- A short link between two parallel pivots in a helicopter's rotor controls. Two work in the main rotor's head, two at the tail rotor.
- Pivot centres: 12 mm apart.
- Each pivot is a brass bush, 2.95 mm in diameter, with 3.2 mm free between its 4.8 mm flange and a 4 mm screw head. The link must turn freely there.
- In the head, a ball link's eye swings in close beside the link's middle at full travel, so keep the middle slim.
- Load: up to about 60 N, push or pull, with the servos stalled. In the main rotor's head it reverses once a turn, at up to 1,770 rpm.
- No regular oiling; light weight matters at the tail.
- 4 a year.

Acetal slides well on brass without oil, and a flat shape can be laser-cut from 3 mm sheet. The laser's edge isn't good enough for a bearing, so the two 3 mm holes are drilled afterwards in a jig that holds their 12 mm spacing.

At 3 mm thick the link has 0.2 mm of side play between flange and screw head. The ends are 5.6 mm across, wider than the flange, so the flange has a full face to run on.

Between the ends it narrows to 3 mm, which makes way for the neighbouring eye. Fillets of 1.5 mm soften the change.

The weakest section is beside a hole: (5.6 − 3) × 3 = 7.8 mm², or 7.7 MPa at 60 N. The waist has 9 mm². Pressure on the bush is 60 / (2.95 × 3) = 6.8 MPa.

The model, in build123d:

```python
"""Flat link. Its waist lets the neighbouring ball link's eye pass at full travel."""

from collections import namedtuple
from build123d import *

ARM_T = 3
ARM_W = 5.6
PIVOT_HOLE = 3
LINK_L, LINK_WAIST = 12, 3
Z = Vector(0, 0, 1)
UP = (Align.CENTER, Align.CENTER, Align.MIN)
CUT = Mode.SUBTRACT
PITCH = {2: 0.4, 2.5: 0.45, 3: 0.5}
LEAD_IN = 0.3
Drilling = namedtuple("Drilling", "kind d at way depth")


def drilled(d, at, way, depth):
    return Drilling("drill", d, Vector(at), way, depth)


def cut_holes(holes):
    """Tapped holes run on at the core size for two pitches; reamed ones have a lead-in."""
    for hole in holes:
        with Locations(Plane(hole.at, z_dir=hole.way)):
            Cylinder(hole.d / 2, hole.depth, align=UP, mode=CUT)
            if hole.kind == "tap":
                Cylinder((hole.d - PITCH[hole.d]) / 2, hole.depth + 2 * PITCH[hole.d], align=UP, mode=CUT)
            if hole.kind == "ream":
                Cone(hole.d / 2 + LEAD_IN, hole.d / 2, LEAD_IN, align=UP, mode=CUT)


def through(kind, d, x, y=0, thickness=ARM_T):
    return kind(d, (x, y, thickness), -Z, thickness + 1)


FLAT_LINK_HOLES = [through(drilled, PIVOT_HOLE, x) for x in (0, LINK_L)]

with BuildPart() as part:
    with BuildSketch() as flat:
        Rectangle(LINK_L, LINK_WAIST, align=(Align.MIN, Align.CENTER))
        with Locations((0, 0), (LINK_L, 0)):
            Circle(ARM_W / 2)
        fillet([v for v in flat.vertices() if 0 < v.X < LINK_L and abs(v.Y) > 1], 1.5)
    extrude(amount=ARM_T)
    cut_holes(FLAT_LINK_HOLES)

result = part.part
```
